Design the top plate of a rotary oil valve. It carries four hose fittings and closes the disc's chamber. Datum: the disc's axis; z = 0 on the face toward the disc.

- Disc: 11.8 mm across, hard steel, turning against this face. Its two 1.5 mm holes, at radius 4.3, stop at 90 and 270° or at 0 and 180°. Midway between these stops every port must be shut.
- Fittings, on top: M3 studs reaching 3.5 mm in, 5 mm hexagons, 5.2 mm washers. Three go in with an open spanner, the last with a socket 8 mm across.
- Plate below: 18 x 16 mm, x = -8 to 10, with an O-ring seat out to 14.7 mm across.
- M2 screws come from below at x, y = ±6.25 and reach 4.5 mm in; they hold the whole stack.
- Dowels, 2 mm, reach 3 mm in at x = 8.2, y = -3.9 and 3.3.
- Oil at 20 bar; 1,000 a year.

The underside is both seat and seal, so the plate is stainless 420, milled from flat bar, hardened where the disc runs, ground and lapped.

Three ports stand straight above the disc's stops, at radius 4.3. There the fittings are 6.1 mm apart, and an 8 mm socket needs 4 + 2.9 = 6.9 mm to clear a neighbour's corners. The fourth port moves out to 6.2 mm, which gives 7.5 mm. A 1.5 mm drilling at 30° brings its oil back to radius 4.3.

The plate is 6 mm thick. Port drillings go 5.1 mm deep with flat floors and leave 0.9 mm over the disc; a drill's point would leave only 0.15 mm. The 4.3 mm of thread takes the whole stud.

The stack screws get M2 threads right through, so 4.5 mm engages, more than two diameters. One dowel has a round blind hole. The other has a slot, so that the two do not fight.

The part in FreeCAD (millimetres):

```python
"""Port plate. Top plate: four M3 ports, which open onto the disc on one circle. z = 0 is its sealing face."""

from math import radians, tan
import FreeCAD as App
import Part
from FreeCAD import Vector

M2 = 2
M2_CLEAR = 2.2
M3 = 3
M3_CORE = 2.5
DRILL_POINT = 118
LEAD_IN = 0.3
BODY_L, BODY_W, BODY_R = 18, 16, 0.8
BODY_X = 1                          # middle of the outline
PORT_T = 6
SCREW_PITCH = 12.5
PLATE_EDGE = 0.15                   # round the port plate's top
DOWEL_D = 2
DOWEL_X = 8.2
DOWEL_YS = (-3.9, 3.3)              # staggered, so that the plate below goes on only one way up
DOWEL_SLIP = 2.03                   # the dowels are a push fit lower in the stack, and slip into this plate
DOWEL_FLOAT = 0.15                  # each way: the second dowel stands in a slot
DOWEL_DRILL, DOWEL_REAM_DEPTH, DOWEL_DRILL_DEPTH = 1.8, 3.5, 4.2
DOWEL_MOUTH = DOWEL_D + 2 * LEAD_IN
PORT_R, FAR_PORT_R = 4.3, 6.2       # the port toward +x stands further out, to make room for the socket
PASSAGE_D = 1.5
PORT_TAP, PORT_DRILL, PORT_MOUTH = 4.3, 5.1, 3.2                        # flat floors
SLANT, SLANT_DEPTH = 30, 2.6        # drilling to the outlying barb
SCREW_Y = SCREW_PITCH / 2
SCREWS = [(i * SCREW_Y, j * SCREW_Y) for i in (-1, 1) for j in (-1, 1)]
DOWELS = [(DOWEL_X, y) for y in DOWEL_YS]
NEAR_PORTS = [(0, PORT_R), (-PORT_R, 0), (0, -PORT_R)]
PORTS = [*NEAR_PORTS, (FAR_PORT_R, 0)]

ORIGIN = Vector(0, 0, 0)
X, Y, Z = Vector(1, 0, 0), Vector(0, 1, 0), Vector(0, 0, 1)


def point_length(d):
    """How far a drill's point reaches past its full diameter."""
    return d / 2 / tan(radians(DRILL_POINT / 2))


def section(profile):
    """A face in the xz plane from (x, z) corners."""
    points = [Vector(x, 0, z) for x, z in profile]
    return Part.Face(Part.makePolygon(points + points[:1]))


def turned(profile):
    """A body of revolution about z from (radius, z) corners."""
    return section(profile).revolve(ORIGIN, Z, 360)


def blind_hole(d, depth, drill, drill_depth, mouth, pointed=True):
    """What a tapped or reamed blind hole takes away, downward from z = 0."""
    return turned([(0, 0), (mouth / 2, 0), (d / 2, (d - mouth) / 2), (d / 2, -depth), (drill / 2, -depth),
                   (drill / 2, -drill_depth), (0, -drill_depth - (point_length(drill) if pointed else 0))])


def dowel_slot(depth):
    """What the second dowel's slot and its lead-in take away, downward from z = 0. It points at the first dowel."""
    flank = [(DOWEL_MOUTH / 2, 0), (DOWEL_SLIP / 2, (DOWEL_SLIP - DOWEL_MOUTH) / 2), (DOWEL_SLIP / 2, -depth)]
    middle = section(flank + [(-x, z) for x, z in reversed(flank)])
    middle = middle.translated(Vector(0, -DOWEL_FLOAT, 0)).extrude(Y * (2 * DOWEL_FLOAT))
    end = section([(0, 0), *flank, (0, -depth)]).revolve(ORIGIN, Z, 180)
    end = end.translated(Vector(0, DOWEL_FLOAT, 0))
    return middle.multiFuse([end, end.rotated(ORIGIN, Z, 180)]).removeSplitter()


def body():
    block = Part.makeBox(BODY_L, BODY_W, PORT_T, Vector(BODY_X - BODY_L / 2, -BODY_W / 2, 0))
    return block.makeFillet(BODY_R, [e for e in block.Edges if e.BoundBox.ZLength > PORT_T / 2])


port = blind_hole(M3, PORT_TAP, M3_CORE, PORT_DRILL, PORT_MOUTH, pointed=False)
passage = Part.makeCylinder(PASSAGE_D / 2, PORT_T)
screw_hole = turned([(0, 0), (M2_CLEAR / 2, 0), (M2 / 2, (M2 - M2_CLEAR) / 2), (M2 / 2, -PORT_T), (0, -PORT_T)])
slanted = Part.makeCylinder(PASSAGE_D / 2, 2 * SLANT_DEPTH, Vector(0, 0, -SLANT_DEPTH)).rotated(ORIGIN, Y, SLANT)
dowel_hole = blind_hole(DOWEL_SLIP, DOWEL_REAM_DEPTH, DOWEL_DRILL, DOWEL_DRILL_DEPTH, DOWEL_MOUTH)
dowel_drilling = turned([(0, 0), (DOWEL_DRILL / 2, 0), (DOWEL_DRILL / 2, -DOWEL_DRILL_DEPTH),
                         (0, -DOWEL_DRILL_DEPTH - point_length(DOWEL_DRILL))])
slot = dowel_slot(DOWEL_REAM_DEPTH)

plate = body()
plate = plate.makeChamfer(PLATE_EDGE, [e for e in plate.Edges if e.CenterOfMass.z > PORT_T - 0.001])

cutters = [port.translated(Vector(x, y, PORT_T)) for x, y in PORTS]
cutters += [passage.translated(Vector(x, y, 0)) for x, y in NEAR_PORTS]
cutters += [screw_hole.translated(Vector(x, y, PORT_T)) for x, y in SCREWS]
cutters.append(slanted.translated(Vector(PORT_R, 0, 0)))
# the dowels go in from the sealing face
for tool, (x, y) in ((dowel_hole, DOWELS[0]), (dowel_drilling, DOWELS[1]), (slot, DOWELS[1])):
    cutters.append(tool.rotated(ORIGIN, X, 180).translated(Vector(x, y, 0)))
for cutter in cutters:
    plate = plate.cut(cutter)

result = plate
Part.show(result)
```
